Design the body of a petrol tank for the side of a small tracked carrier; its two end closures are separate parts. It should hold at least 3.5 litres.

The tank hangs on two brackets, and its body with both 2 mm closures must fit within the 674 mm between them. It may stand out 60 mm from the brackets' faces and be 170 mm high.

The filler neck enters from above at mid-length with a 31.8 mm spigot. The outlet fitting enters from below, 131 mm ahead of mid-length and on the same centreline, with a 13.8 mm spigot. Stones and gateposts will hit it. We build 300 a year.

A body with one section from end to end can be bought as tube, which leaves no long seam to weld and test for leaks. I take rectangular tube of 140 x 50 mm with a 1.5 mm wall, in S235 because it welds readily.

Sawn to 666 mm it leaves room for both closures, with 2 mm to spare at each end. Inside it measures 666 x 137 x 47 mm, or 4.3 litres.

Two holes are drilled in a jig, 32 mm in the top and 14 mm in the bottom. Each is 0.2 mm larger than its spigot, so the fittings locate themselves for welding. The outlet is well away from the rear end, so on a steep climb some petrol stays behind it.

The part in FreeCAD (millimetres):

```python
"""Tank shell."""

import FreeCAD as App
import Part
from FreeCAD import Vector

TANK_L = 666
TANK_H = 140
TANK_W = 50
TANK_WALL = 1.5
NECK_PILOT = 31.8
OUTLET_AHEAD = 131
OUTLET_PILOT = 13.8
PILOT_PLAY = 0.2


def rounded_bar(w, h, r):
    bar = Part.makeBox(TANK_L, w, h, Vector(-TANK_L / 2, -w / 2, -h / 2))
    long_edges = [e for e in bar.Edges if abs(e.Length - TANK_L) < 1e-6]
    return bar.makeFillet(r, long_edges)


def box_section(w, h, wall):
    outer = rounded_bar(w, h, 2 * wall)
    inner = rounded_bar(w - 2 * wall, h - 2 * wall, wall)
    return outer.cut(inner)


shell = box_section(TANK_W, TANK_H, TANK_WALL)
neck = Part.makeCylinder((NECK_PILOT + PILOT_PLAY) / 2, TANK_H)
outlet = Part.makeCylinder(
    (OUTLET_PILOT + PILOT_PLAY) / 2, TANK_H, Vector(OUTLET_AHEAD, 0, 0), Vector(0, 0, -1)
)
shell = shell.cut(neck).cut(outlet)

result = shell
Part.show(result)
```
